On a tracked crawler, each track's motor sits near the rear end of a side plate. The chain pulls forward on it, 62 mm outboard of the plate, and tries to swing the plate's rear end outward. A brace has to tie the two rear ends together. Twelve are needed a year.

Heights are from the floor, widths from the centre line:
- The side plates' inner faces are at 123 each side, each with an M8 thread at height 100.
- The pull at each thread is up to 4 kN outward, on both sides at once (10.3 kN of chain pull x 62 / 174 mm to the next support, rounded up).
- An 80 mm steel suction pipe passes at height 106 on the centre line and can carry the brace.
- The motors' flanges begin 12 mm ahead of the threads' line.
- Hoses pass on both sides, from 48 to 100 out, below height 65.
- The screws can only be set from between the plates. Sludge and water reach everything.

The pipe blocks the straight line between the two threads, so the tie goes under it. I cut it in one piece from 20 mm stainless 316, which leaves 2 mm to the motors' flanges. The laser gives the whole outline. Only the screw holes in the ears are drilled, after welding to the pipe.

A beam from 70 to 86 high keeps the hoses' room free. At its ends stand ears 10 thick with 9 mm holes, so that a screw can be set from inside. In the middle a keel goes down to 48 and leaves 17.8 mm under the pipe's seat. That is the weakest place: 4 kN at a lever of 43 mm gives 172 Nm, or 163 MPa in bending and 11 in tension. The welded pipe will take part of this, which I leave out.

The model, in FreeCAD:

```python
"""Rear bulkhead. Welded under the pipe and screwed to the side plates, so that the chains' pull can't swing their rear ends outward.

Drawn lying flat: widths from the centre line (y in the names) run along x, and heights from the floor (z in the names) along y.
"""

import math

import FreeCAD as App
import Part
from FreeCAD import Vector

TRACK_Y = 190
GAP = 57  # from the chain's middle to each plate
INNER_T = 10
BODY_Y = TRACK_Y - GAP - INNER_T
BULKHEAD_T = 20
REAR_SCREW_Z = 100
REAR_EAR_T = 10
REAR_BEAM_Z, REAR_KEEL = (70, 86), (26, 48)  # the hoses pass under its beam
PIPE_D = 80
PIPE_Z = 106
PIPE_HOLE = PIPE_D + 0.4
CLEAR = {3: 3.2, 5: 5.5, 6: 6.6, 8: 9, 10: 11, 12: 13.5}
SIDES = (-1, 1)  # right, left


def outline(*corners):
    """A flat face through (x, y) or (x, y, corner radius)."""
    points = [Vector(c[0], c[1], 0) for c in corners]
    bends = []  # each corner's start, middle and end
    for i, (corner, p) in enumerate(zip(corners, points)):
        if len(corner) == 2:
            bends.append((p, p, p))
            continue
        r = corner[2]
        back = (points[i - 1] - p).normalize()
        ahead = (points[(i + 1) % len(points)] - p).normalize()
        half_angle = back.getAngle(ahead) / 2
        length = r / math.tan(half_angle)
        inward = (back + ahead).normalize()
        bends.append((p + back * length, p + inward * (r / math.sin(half_angle) - r), p + ahead * length))

    edges = []
    for i, (start, middle, end) in enumerate(bends):
        edges.append(Part.LineSegment(bends[i - 1][2], start).toShape())
        if len(corners[i]) > 2:
            edges.append(Part.Arc(start, middle, end).toShape())
    return Part.Face(Part.Wire(edges))


REAR_HOLES = [(Vector(side * BODY_Y, REAR_SCREW_Z, BULKHEAD_T / 2), Vector(side, 0, 0)) for side in SIDES]

(under, top), (keel_y, keel_z), ear_y, ear_z = REAR_BEAM_Z, REAR_KEEL, BODY_Y - REAR_EAR_T, REAR_SCREW_Z + BULKHEAD_T / 2
half = [(keel_y, keel_z, 20), (keel_y + under - keel_z, under, 20), (ear_y, under, 10), (BODY_Y, under + REAR_EAR_T), (BODY_Y, ear_z, 2), (ear_y, ear_z, 2), (ear_y, top, 5)]
bulkhead = outline(*half, *[(-y, z, *r) for y, z, *r in half[::-1]]).extrude(Vector(0, 0, BULKHEAD_T))
bulkhead = bulkhead.cut(Part.makeCylinder(PIPE_HOLE / 2, BULKHEAD_T, Vector(0, PIPE_Z, 0)))
for at, way in REAR_HOLES:
    bulkhead = bulkhead.cut(Part.makeCylinder(CLEAR[8] / 2, REAR_EAR_T, at, way * -1))

result = bulkhead
Part.show(result)
```
